- Between pours, a soft ceramic fibre block shuts a melting furnace's spout. This is the handle by which one gloved person draws it out and puts it back.
- The block's top is level, 110 long and 156 wide. Below its middle the block is about 200 deep.
- Block and handle weigh about 12 N. The block is drawn 520 mm along a ramp that rises at 28°.
- A steel rail crosses 180 above the block's top.
- The block lies against a tunnel into the furnace, and metal at 720 °C runs through the same channel during a pour.
- Needed: 20 a year.

Fibre board holds no screw, so the handle has to grip the block over a large area. I bend one 8 mm rod into a U whose legs go deep into the block and are cemented there.

- **Legs 100 deep:** the two have 2 x π x 8 x 100 = 5,000 mm² of surface. 12 N on that is 0.0024 MPa. About 100 mm of fibre remains below them, toward the hot channel.
- **Legs 110 apart:** 19 mm of fibre is left outside each one, and the grip is 102 wide inside.
- **Grip 80 above the block:** a gloved hand gets 76 mm under the bar, and 96 mm stays free below the rail.
- **Bends of 16 mm radius,** twice the rod's diameter, are made cold.

The rod is of 310 stainless steel, because mild steel would scale away this close to the metal. Two bends need no welding.

The model, in CadQuery:

```python
"""Spout plug handle.

The origin lies on the furnace's tilt axis, in the middle of the spout's width; x points out of the furnace, z up.
The block's top is at z = 170, and its face against the tunnel at x = -120.
"""

import cadquery as cq

SHELL_W = 1630
SHELL_Z = 520
PIVOT_X, PIVOT_Z = 1750, 1370
LIP_Z = PIVOT_Z - SHELL_Z
SPOUT_Z1 = 1020
STOPPER_L = 110
STOPPER_GRIP = 110
STOPPER_GRIP_H = 80
STOPPER_GRIP_DEEP = 100
STOPPER_ROD_D = 8

EAR_BACK = SHELL_W - PIVOT_X

x = EAR_BACK + STOPPER_L * 0.6
y = STOPPER_GRIP / 2
top = SPOUT_Z1 - LIP_Z + STOPPER_GRIP_H
bottom = SPOUT_Z1 - LIP_Z - STOPPER_GRIP_DEEP
radius = 2 * STOPPER_ROD_D

path = (
    cq.Workplane("YZ", origin=(x, 0, 0))
    .moveTo(-y, bottom)
    .lineTo(-y, top - radius)
    .tangentArcPoint((-y + radius, top), relative=False)
    .lineTo(y - radius, top)
    .tangentArcPoint((y, top - radius), relative=False)
    .lineTo(y, bottom)
)

result = cq.Workplane("XY", origin=(x, -y, bottom)).circle(STOPPER_ROD_D / 2).sweep(path)
```
